- Keeps a ball bearing at its distance from a circlip in a gearbox housing, and passes the output shaft's outward pull to that circlip.
- Datum: the circlip's rear face, on the shaft's axis.
- The circlip covers diameters from 63.5 out to the housing's bore.
- The bearing's outer ring starts 11.5 mm behind the datum. Its flat face runs from 65.5 across to a 1.2 mm corner at 72.
- The housing's bore is 71.97 mm, a press fit for the bearing but not for this part.
- A shaft of up to 50 mm turns inside.
- Load: 1,050 N along the axis. The part stands still.
- Surroundings: gear grease, up to 90 °C.
- 2,000 a year.

The length is given: 11.5 mm from circlip to bearing. What remains to choose is the wall.

The outside is 71.8, so the ring drops through the 71.97 press bore by hand. The bore is 66. The end face then bears on the flat of the bearing's outer ring, from 66.6 to 69.6 across, and stays off the shield further in. The shaft has 8 mm of air all round.

The wall is then 2.9 mm. Where it touches the bearing, 1,050 N over π × 68.1 × 1.5 = 321 mm² is 3.3 MPa. Strength decides nothing, so plain C45 will do, unhardened.

It is turned from tube and faced to length. Both ends carry 0.3 mm chamfers, which ease it into the bore.

The part in CadQuery (millimetres):

```python
"""Outer spacer."""

import cadquery as cq

OUTPUT_BEARING = (35, 72, 17, 43.5)  # 6207-2RS C3, on the circlip's other side; the bearing that this ring touches has the same outside, 72
SPACER_L = 14
CLIP_T = 2.5

result = (
    cq.Workplane("XY")
    .circle((OUTPUT_BEARING[1] - 0.2) / 2)
    .circle(66 / 2)
    .extrude(SPACER_L - CLIP_T)
    .edges("%CIRCLE")
    .chamfer(0.3)
)
```
